Design the stiff core of a walking robot's foot. The datum is the point on its top face below the ankle's centre; y runs rearward.

- Two ankle lugs stand on top, both 22 mm wide: one from y = −14 to −24, the other from 14 to 35.5. They have M4 threads at x = ±6, at y = −19 and y = 24.75.
- A shoe shell sits on top too, with M3 inserts at x = ±28, y = −85 and x = ±16, y = 60.
- Below and around it comes a bonded rubber sole, from y = −125 to 79. It is 118 mm wide at the toes, 98 at the waist and 110 at the heel.

A step puts 380 N on the foot, up to 89 mm ahead of the ankle. Nothing hard may touch the floor. 80 a year.

Bending from a toe landing decides the thickness. I choose 6 mm of 7075-T6, milled. The outline is 178 mm long, 80 mm wide at the toes and 64 at the heel, which leaves a rubber rim all round.

Three windows save weight: one of 36 × 62 mm under the toes, and one of 13 × 70 mm on each side of the lugs. The side windows start at x = 15, so the lugs stand on solid metal. The weakest section runs through the front lug's screws, where the windows and two 8 mm counterbores leave about 30 mm of width at full thickness. There 380 N at 70 mm gives about 6 × 26,600 / (30 × 6²) = 148 MPa, under a third of yield. A solid band joins both sides just ahead of that lug.

All eight screws come from below. Their heads sink into 2.5 mm counterbores, with 3.5 mm of metal under them, so the underside stays flat for the sole.

The model, in FreeCAD:

```python
"""Foot plate. The origin is the ankle's centre, 36 mm above the plate's top face."""

import math
import FreeCAD as App
import Part
from FreeCAD import Vector

ANKLE = 50  # ankle axes above the floor
CLEAR = {2: 2.4, 2.5: 2.9, 3: 3.4, 4: 4.5}  # ISO 273, medium
HEAD_ROOM = {2: 4.2, 2.5: 4.8, 3: 6.2, 4: 8}
LUG_Y = 14
LUG_FOOT = 10
HEEL_LUG_END = 35.5
SOLE_FLOOR = 8
FOOT_PLATE_T = 6
FOOT_TOP = SOLE_FLOOR + FOOT_PLATE_T - ANKLE


def belt(*wheels):
    """The face inside a belt that runs anticlockwise round wheels (x, y, radius): 0 is a corner, a negative radius a hollow."""
    runs = []
    for (x0, y0, r0), (x1, y1, r1) in zip(wheels, wheels[1:] + wheels[:1]):
        out = math.atan2(y1 - y0, x1 - x0) - math.acos((r0 - r1) / math.hypot(x1 - x0, y1 - y0))
        runs.append((out, Vector(x0 + r0 * math.cos(out), y0 + r0 * math.sin(out), 0), Vector(x1 + r1 * math.cos(out), y1 + r1 * math.sin(out), 0)))
    edges = []
    for (x, y, r), (before, _, start), (after, end, onward) in zip(wheels, runs[-1:] + runs, runs):
        if (end - start).Length > 1e-6:
            half = before + ((after - before) % math.tau - math.tau * (r < 0)) / 2
            edges.append(Part.Arc(start, Vector(x + r * math.cos(half), y + r * math.sin(half), 0), end).toShape())
        edges.append(Part.LineSegment(end, onward).toShape())
    return Part.Face(Part.Wire(edges))


def both(*half):
    """Wheels listed upward on the +x side, with their mirror images."""
    return (*half, *((-x, y, r) for k, (x, y, r) in reversed(list(enumerate(half))) if x or 0 < k < len(half) - 1))


def pane(x0, x1, y0, y1, r):
    return belt((x1 - r, y0 + r, r), (x1 - r, y1 - r, r), (x0 + r, y1 - r, r), (x0 + r, y0 + r, r))


def slab(start, end, face):
    """Extrudes an outline, drawn in x, y, along Z."""
    return face.translated(Vector(0, 0, start)).extrude(Vector(0, 0, end - start))


def drill(places, d, start, end):
    return [Part.makeCylinder(d / 2, end - start, p - Vector(0, 0, start), Vector(0, 0, -1)) for p in places]


def clear(places, m, grip, sunk):
    """Clearance holes over a joint face, counterbored if the piece is thicker than the screw's grip."""
    return drill(places, CLEAR[m], 0, grip) + drill(places, HEAD_ROOM[m], grip, grip + sunk)


LUG_SCREWS = [Vector(x, y, FOOT_TOP) for y in (-LUG_Y - LUG_FOOT / 2, (LUG_Y + HEEL_LUG_END) / 2) for x in (-6, 6)]
SHOE_SCREWS = [Vector(s * x, y, FOOT_TOP) for x, y in ((28, -85), (16, 60)) for s in (-1, 1)]


def foot_plate_outline():
    return belt(*both((18, -88, 22), (14, 50, 18)))


plate = slab(FOOT_TOP - FOOT_PLATE_T, FOOT_TOP, foot_plate_outline())
for window in (pane(-18, 18, -98, -36, 8), *(pane(*sorted((s * 15, s * 28)), -24, 46, 6) for s in (-1, 1))):
    plate = plate.cut(slab(FOOT_TOP - FOOT_PLATE_T, FOOT_TOP, window))
for hole in clear(LUG_SCREWS, 4, 3.5, FOOT_PLATE_T - 3.5) + clear(SHOE_SCREWS, 3, 3.5, FOOT_PLATE_T - 3.5):
    plate = plate.cut(hole)

result = plate.removeSplitter()
Part.show(result)
```
